This rod links a cryocooler's yoke to its displacer, with a 25 mm stroke and 370 N either way. Heights are from the yoke's top face at mid-stroke.

- Yoke: M8×1 thread, 11.6 mm deep, in a boss 12 mm thick. The drive pushes up to 12.5 mm off the rod's axis; a guide 29 mm below the top face takes 74 N of the tilt.
- Plastic bushes, 12.03 mm bore, from 15.5 to 51.5 mm.
- Plastic sleeve seal, 11.96 mm bore, from there to 55.9 mm. The rod is pushed down through it at assembly.
- Displacer: 12.2 mm hole, with a 5 mm cross pin at 79.5 mm.

Gas pressure differs by 14 bar across the seal and loads the rod's section, so keep it slim. It runs dry in helium for 35 million strokes. We need 400 a year.

The rod rubs on dry plastic for 35 million strokes, so its surface must be hard and smooth. It is turned from 440C, hardened, then ground to 11.96 mm. At that size the gas force is 1.4 × 112 = 157 N.

The M8×1 stud is 10 mm long and pulls the rod's shoulder against the yoke. A 6.6 mm neck relieves the thread. Tilt leaves 370 × 12.5 − 74 × 29 = 2,480 N mm there, or 88 MPa on 28 mm³, and the direct load adds 11 MPa. Hardened 440C bears that easily.

Above the shoulder the rod starts at 11.2 mm and widens over 1.7 mm, so it opens the seal without cutting it. At the top of the stroke this cone ends at 14.2 mm, still below the bushes.

The 5.05 mm eye lets the pin slip in. At the bottom of the stroke its edge stays over 8 mm above the seal. The rod ends 7 mm beyond the eye's centre.

The model, in CadQuery:

```python
"""Rod. Screwed against its shoulder into the yoke, with thread locker."""

import cadquery as cq

SQUARE = 112
AXIS_Z = SQUARE / 2
SPIGOT_Z = 145
LEAD_L = 1.7
THROW, END_GAP = 12.5, 1
YOKE_TOP = 29
ROD_D = 12
ROD_THREAD = 8
ROD_STUD = 10
ROD_NECK_D = 6.6
ROD_NECK = 2
DOWEL_D = 5
ROD_FIT = ROD_D - 0.04
ROD_EYE_D = DOWEL_D + 0.05
ROD_Z = AXIS_Z + YOKE_TOP
WARM_LID_T = 12
SEAL_W = 5
DISPLACER_Z = SPIGOT_Z + END_GAP + THROW + WARM_LID_T + SEAL_W
WARM_PIN_Z = -SEAL_W - WARM_LID_T / 2
ROD_EYE = DISPLACER_Z + WARM_PIN_Z - ROD_Z
ROD_L = ROD_EYE + 7

rod = (
    cq.Workplane("XZ")
    .moveTo(0, -ROD_STUD)
    .lineTo(ROD_THREAD / 2 - 1, -ROD_STUD)
    .lineTo(ROD_THREAD / 2, -ROD_STUD + 1)
    .lineTo(ROD_THREAD / 2, -ROD_NECK)
    .lineTo(ROD_NECK_D / 2, -ROD_NECK)
    .lineTo(ROD_NECK_D / 2, 0)
    .lineTo((ROD_FIT - 0.8) / 2, 0)
    .lineTo(ROD_FIT / 2, LEAD_L)  # this end passes the seal
    .lineTo(ROD_FIT / 2, ROD_L - 1)
    .lineTo(ROD_FIT / 2 - 1, ROD_L)
    .lineTo(0, ROD_L)
    .close()
    .revolve(360, (0, 0, 0), (0, 1, 0))
)
eye = (
    cq.Workplane("YZ", origin=(0, 0, ROD_EYE))
    .circle(ROD_EYE_D / 2)
    .extrude(ROD_D, both=True)
)

result = rod.cut(eye)
```
